- Holds a microscope's viewing head on top of an illuminator; the head weighs up to 3 kg and comes off often.
- Datum: port axis; height 0 is the underside of the top plate.
- Top plate: 7 mm thick, 64 mm bore, M3 threads 5 mm deep at (±25, ±25).
- Head: male ring dovetail, 44 mm at its seat, widening to 47 mm 4.4 mm lower. It must drop in from above and be clamped from the +x side at height 4, where a groove in the plate admits a 2 mm key.
- Below: a sheet guide hangs on the same four screws, its ears at height -3. The cover leaves 82 mm across for anything under the plate.
- A fixed post ends at height -4.5, at (0, -29), with a flat 4.8 mm across. It should help to carry the head.
- An analyser slider runs below, its top at -6; it needs a click at (-28, 0).
- Light path: at least 20 mm clear.
- 500 a year.

A full dovetail socket would not let the head in, so the socket is opened to one side. I turn the ring from 6061-T6 with a 44 mm mouth and flanks matching the head's. Then I mill a 48 mm relief, 2.5 mm off centre toward +x.

The 47 mm dovetail drops into the relief. An M4 cone-point screw pushes it toward -x, under the lip that remains there over about 78° of arc. The point bears on the sloping flank, so it also draws the head down. The wall at the screw is 5.5 mm thick, enough for about eight threads.

An 80 mm flange, 3 mm thick, lies under the plate and hangs on the four M3 screws. A 63.94 mm spigot centres the ring in the bore. Two upright M4 threads go right through: one for a set screw that stands on the post, one for the slider's ball plunger. The 30 mm lower bore stays well outside the light. Anodising protects the flanks.

The part in CadQuery (millimetres):

```python
"""Head ring. The port axis is z; the underside of the top plate, height 0 in the brief, is at z = 77."""

import cadquery as cq

SEAM_Z = 77
PORT_D = 30
RING_D = 64
RING_TOP = 84.5
CLAMP_Z = 81
DOVETAIL_D = 47
NECK_D = 44
DOVETAIL_H = 4.4
FLANGE_D, FLANGE_Z, SOCKET_Z, RELIEF_D, RELIEF_X = 80, 74, 78.5, 48, 2.5
RING_SCREWS = [(x, y) for x in (-25, 25) for y in (-25, 25)]
PLUNGER_AT = (-28, 0)
SUPPORT_AT = (0, -28)  # a set screw leads the head's weight into the post
CLEARANCE = {2: 2.4, 2.5: 2.9, 3: 3.4, 4: 4.5, 5: 5.5}


def holes(plane, points, d, depth):
    """Cylinders that go down from the plane at the points."""
    return cq.Workplane(plane).pushPoints(points).circle(d / 2).extrude(-depth)


def turned(profile):
    """Revolves a profile of radii and heights about z."""
    return cq.Workplane("XZ").polyline(profile).close().revolve(360, (0, 0), (0, 1))


HEAD_RING_OUTSIDE = [(RING_D / 2 - 0.53, RING_TOP), (RING_D / 2 - 0.03, RING_TOP - 0.5), (RING_D / 2 - 0.03, SEAM_Z), (FLANGE_D / 2, SEAM_Z), (FLANGE_D / 2, FLANGE_Z)]
SOCKET_R = NECK_D / 2 + (DOVETAIL_D - NECK_D) / 2 * (RING_TOP - SOCKET_Z - 1) / DOVETAIL_H  # the socket has the dovetail's flank, and runs on past its rim
HEAD_RING_INSIDE = [(NECK_D / 2, RING_TOP), (SOCKET_R, SOCKET_Z + 1), (SOCKET_R, SOCKET_Z), (PORT_D / 2, SOCKET_Z), (PORT_D / 2, FLANGE_Z)]

ring_top = cq.Plane.named("XY", origin=(0, 0, RING_TOP))
seam = cq.Plane.named("XY", origin=(0, 0, SEAM_Z))
clamp = cq.Plane.named("YZ", origin=(RING_D / 2, 0, CLAMP_Z))

result = (
    turned(HEAD_RING_OUTSIDE + HEAD_RING_INSIDE[::-1])
    .cut(holes(ring_top, [(RELIEF_X, 0)], RELIEF_D, RING_TOP - SOCKET_Z))  # lets the head's dovetail in
    .cut(holes(seam, RING_SCREWS, CLEARANCE[3], 5))
    .cut(holes(clamp, [(0, 0)], 4, 8))
    .cut(holes(ring_top, [SUPPORT_AT, PLUNGER_AT], 4, RING_TOP - FLANGE_Z))
)
```
